This is the magnet body of a spring-applied holding brake, 10,000 a year. From its front pole face, a potted ring coil, 22.2 mm inside, 32.8 mm outside and 14.5 mm long, has to pull a 45 mm armature across a 0.2 mm gap with about 0.27 mWb. Six springs, 3.9 mm across and 11.2 mm long when fitted, push the armature away from 19.5 mm radius, every 60 degrees from 0. Three M3 screws at the same radius, at 30, 150 and 270 degrees, enter from the front and three more from the rear, where a bearing carrier with a 26 mm bore seats at 20 mm. A 12 mm shaft turns inside, the housing bore is 48 mm, and 1.2 mm leads must pass over the top.

The body is the magnet's iron path, so it is low-carbon steel. It is round, and I turn it from free-cutting bar and mill the rest.

It is 45 mm across and 20 mm long. The coil pocket runs from 22 to 33 mm diameter and is 15 mm deep. Inside it, a pole with a 14 mm bore has 226 mm² of face, so 0.27 mWb gives 1.2 T. The 5 mm back offers 346 mm² where the flux turns outward, so it isn't the bottleneck.

The spring pockets are 4.2 mm wide and 11 mm deep. They leave 0.9 mm of wall to the coil pocket and to the outside, which is thin but carries little load. Each M3 position is drilled through and tapped 7.5 mm deep from both ends. A 25.96 mm spigot, 1.5 mm high, centres the body in the carrier. The top is cut flat 20.8 mm from the axis, leaving 3.2 mm for the leads, and a 2.6 mm hole lets the coil's own leads out at the back.

CAD program (CadQuery, mm):

```python
"""Brake body."""

from math import cos, radians, sin
import cadquery as cq

EDGE_BREAK = 0.3
SPIGOT_PLAY = 0.04
REAR_BEARING = (10, 26, 8)
BRAKE_D = 45
BRAKE_BORE = 14
BRAKE_L = 20
BRAKE_FLAT = 20.8
BRAKE_SPIGOT_L = 1.5
BRAKE_COIL = (22, 33, 15)  # the pocket's inside, outside and depth
BRAKE_SCREW_R, BRAKE_SCREW_ANGLES, BRAKE_THREAD = 19.5, (30, 150, 270), 7.5
SPRINGS = 6
SPRING_HOLE = 4.2
SPRING_DEPTH = 11
BRAKE_LEAD_R, BRAKE_LEAD_HOLE = 15, 2.6


def polar(r, angle):
    return r * cos(radians(angle)), r * sin(radians(angle))


def ring_of(r, angles):
    return [polar(r, angle) for angle in angles]


inside, outside, depth = BRAKE_COIL
spigot = REAR_BEARING[1] - SPIGOT_PLAY
screws = ring_of(BRAKE_SCREW_R, BRAKE_SCREW_ANGLES)
bottom = cq.Workplane("XY")
top = cq.Workplane("XY", origin=(0, 0, BRAKE_L))

body = bottom.circle(BRAKE_D / 2).extrude(BRAKE_L).edges("%CIRCLE").chamfer(EDGE_BREAK)
body = body.union(top.circle(spigot / 2).extrude(BRAKE_SPIGOT_L).faces(">Z").edges().chamfer(EDGE_BREAK))
body = (
    body.copyWorkplane(bottom)
    .circle(BRAKE_BORE / 2)
    .cutBlind(BRAKE_L + BRAKE_SPIGOT_L)
    .copyWorkplane(bottom)
    .circle(outside / 2)
    .circle(inside / 2)
    .cutBlind(depth)
)
# the phase and sensor leads pass over this flat
body = body.cut(
    cq.Workplane("XY", origin=(0, BRAKE_FLAT, 0)).box(BRAKE_D, BRAKE_D, BRAKE_L, centered=(True, False, False))
)
body = (
    body.copyWorkplane(bottom)
    .polarArray(BRAKE_SCREW_R, 0, 360, SPRINGS)
    .circle(SPRING_HOLE / 2)
    .cutBlind(SPRING_DEPTH)
    .copyWorkplane(bottom)
    .pushPoints(screws)
    .circle(3 / 2)
    .cutBlind(BRAKE_THREAD)
    .copyWorkplane(top)
    .pushPoints(screws)
    .circle(3 / 2)
    .cutBlind(-BRAKE_THREAD)
    .copyWorkplane(bottom)
    .pushPoints(screws)
    .circle(2.5 / 2)
    .cutBlind(BRAKE_L)
    .copyWorkplane(bottom)
    .center(0, BRAKE_LEAD_R)
    .circle(BRAKE_LEAD_HOLE / 2)
    .cutBlind(BRAKE_L)
)

result = body
```
